One side wall of a grapple's welded body. Datum: midway between the jaw pivots, which lie at x = ±235 mm; y is up.

Pivot lugs 38 mm thick weld into you; their upright inner edges are at x = ±180, from y = -72 to 40. The top plate's underside is at y = 149; it bends down at an inside radius of 28 into legs that lean out 14 degrees and end at (±237, 80). A belly plate butts against your inner face. Its underside is at y = -61, then slopes down 25 degrees from x = 48 to x = 208.

The cylinder's hoses need a hand opening in the middle, with a cover on M10 screws at (±156, -27) and (±134, 125). A 34.75 mm pin must pass through you at (-197, 70), and a driver for its M8 lock screw at (-172, 86).

When one jaw alone takes the driver's full push, the lugs are pulled apart with 105 kN. Demolition work; 300 a year.

The wall mostly ties the two lugs together, round a hole that service needs. I use 12.7 plate in S355: it welds to every neighbour, and a laser cuts the whole outline with its notches, so the wall itself locates the other plates.

The opening is 276 wide at its foot and 124 high, with corners of 20. At mid-length 37 of plate remains above it and 51 below. The mean stress is 105,000 / (88 x 12.7) = 94 MPa. But the lugs pull at y = 0, which is 37.5 from the middle of the lower strip and 130.7 from that of the upper one. So the lower strip takes 105,000 x 130.7 / 168.2 = 81,600 N, and bears 81,600 / (51 x 12.7) = 126 MPa. S355 yields at 355, so it holds.

The notches for the lugs have 1 of gap all round except on their upright edges, where the lugs seat, so those edges set the pivot distance. The lower edge runs 2 below the belly plate and leaves a land for its weld.

A slot of 40 across passes the pin and narrows to 24 round the lock screw, so one cut serves both. It leaves only 5.6 of plate above the left lug's notch, and a full fillet there would melt through into the slot. So I leave the lug's top edge unwelded from x = -218 to x = -188, on both faces of the wall. At the ends of that gap the plate is 10 wide and has room for the fillet; the pull goes mainly through the upright edge. The four cover holes are tapped M10 after welding, when heat can no longer spoil the threads.

CAD program (FreeCAD, mm):

```python
"""Far body side."""

import FreeCAD as App
import Part
from FreeCAD import Vector
from math import acos, atan2, cos, degrees, hypot, radians, sin, tan

T13 = 12.7
TORCH_GAP = 1
PIVOT_Y = 235
JAW_POSE = 2.5
JAW_SHUT = 59.6
TOP_Z = 162
TOP_CORNER = 230
TOP_LEAN = 14
TOP_LEG_Z = 80
TOP_BEND = 28
NOSE_R = 38
BELLY_Z, BELLY_FOLD, BELLY_END, BELLY_SLOPE, BELLY_BEND = -61, 48, 208, 25, 36
BELLY_LAND = 2
COVER_SCREWS = [(-156, -27), (156, -27), (134, 125), (-134, 125)]
OPENING = [(-118, 8, 20), (118, 8, 20), (104, 92, 20), (-104, 92, 20)]  # service opening
PAD_INNER = -55
PAD_TOP = 40
PAD_FOOT = -72
PAD_FLAT = 50
PAD_FLAT_R = 44
PIN_ACCESS = 40  # slot in the far side for the crank pin of jaw A
BELLY_START = -PIVOT_Y - PAD_INNER + TORCH_GAP
TUBE = (84, -14)
TUBE_D = 88.9
CRANK = 80
CRANK_LEAN = 31
KEEPER_SCREW = 29
KEEPER_HIGH = 150


def polar(r, angle, about=(0, 0)):
    return about[0] + r * cos(radians(angle)), about[1] + r * sin(radians(angle))


def turned(point, angle):
    return polar(hypot(*point), degrees(atan2(point[1], point[0])) + angle)


HIGH_EYE = polar(CRANK, 90 + CRANK_LEAN)


def crank_pin(jaw_angle):
    """Where jaw A's crank pin is, in the body's side view."""
    x, y = turned(HIGH_EYE, -jaw_angle)
    return -PIVOT_Y - x, y


TUBE_ROOM = (*turned(TUBE, -JAW_SHUT), -TUBE_D / 2 - 2.5)  # the cross tube of a shut jaw
PIN_A = crank_pin(JAW_POSE)


def belt(wheels):
    """The outline drawn taut, anticlockwise, round circles (x, y, r); r < 0 is a hollow, r = 0 a corner."""
    normals = []
    for (x0, y0, r0), (x1, y1, r1) in zip(wheels, wheels[1:] + wheels[:1]):
        normals.append(degrees(atan2(y1 - y0, x1 - x0) - acos((r0 - r1) / hypot(x1 - x0, y1 - y0))))
    edges = []
    for k, (x, y, r) in enumerate(wheels):
        come, go, after = normals[k - 1], normals[k], wheels[(k + 1) % len(wheels)]
        if r:
            sweep = (go - come) % 360 if r > 0 else -((come - go) % 360)
            points = [Vector(*polar(r, come + sweep * f, (x, y)), 0) for f in (0, 0.5, 1)]
            edges.append(Part.Arc(*points).toShape())
        start = Vector(*polar(r, go, (x, y)), 0)
        stop = Vector(*polar(after[2], go, after[:2]), 0)
        edges.append(Part.LineSegment(start, stop).toShape())
    return Part.Face(Part.Wire(edges))


TOP_UNDER = TOP_Z - T13
TOP_INNER_CORNER = TOP_CORNER - T13 * tan(radians(45 - TOP_LEAN / 2))
TOP_SET_BACK = TOP_BEND * tan(radians(45 - TOP_LEAN / 2))
TOP_LEG = (TOP_UNDER - TOP_LEG_Z) / cos(radians(TOP_LEAN))
BELLY_SET_BACK = BELLY_BEND * tan(radians(BELLY_SLOPE / 2))
BELLY_RAMP = (BELLY_END - BELLY_FOLD) / cos(radians(BELLY_SLOPE))
FLAT_MIDDLE = polar(PAD_FLAT_R - 6, PAD_FLAT)
PAD_WHEELS = [(PAD_INNER + 6, PAD_FOOT + 6, 6), (-26, PAD_FOOT + 6, 6), TUBE_ROOM, (0, 0, NOSE_R), (*polar(12, PAD_FLAT - 90, FLAT_MIDDLE), 6),
              (*polar(28, PAD_FLAT + 90, FLAT_MIDDLE), 6), (PAD_INNER + 14, PAD_TOP - 12, 14)]
pin_access = True

leg = polar(TOP_LEG, TOP_LEAN - 90, (TOP_INNER_CORNER, TOP_UNDER))
bend_x, bend_y = TOP_INNER_CORNER - TOP_SET_BACK, TOP_UNDER - TOP_BEND
low, shoulder = BELLY_Z - BELLY_LAND, (PIVOT_Y + 4, PAD_TOP)
end = polar(BELLY_RAMP, -BELLY_SLOPE, (BELLY_FOLD, BELLY_Z))
up = Vector(0, 0, T13)

part = belt([(-shoulder[0], shoulder[1], 0), (BELLY_START - 20, low, 0), (BELLY_FOLD - BELLY_SET_BACK, BELLY_Z - BELLY_BEND, BELLY_LAND - BELLY_BEND),
             (end[0] + 4, end[1] - 4, 0), (end[0], PAD_FOOT + 6, 0), (*shoulder, 0), (*leg, 0), (bend_x, bend_y, TOP_BEND),
             (-bend_x, bend_y, TOP_BEND), (-leg[0], leg[1], 0)]).extrude(up)
part = part.cut(belt(OPENING).extrude(up))
for way in (1, -1):  # notches; the pivot pads seat on their upright edges
    notch = belt([(way * (PIVOT_Y + TORCH_GAP + x), y, r + TORCH_GAP) for x, y, r in PAD_WHEELS[::way]])
    part = part.cut(notch.extrude(up))
for x, y in COVER_SCREWS:
    part = part.cut(Part.makeCylinder(10 / 2, T13, Vector(x, y, 0)))
if pin_access:  # the lug's top edge stays unwelded below this slot, from x = -218 to -188 on both faces
    screw = polar(KEEPER_SCREW, 180 - KEEPER_HIGH + JAW_POSE, PIN_A)
    part = part.cut(belt([(*PIN_A, PIN_ACCESS / 2), (*screw, 12)]).extrude(up))

result = part.removeSplitter()
Part.show(result)
```
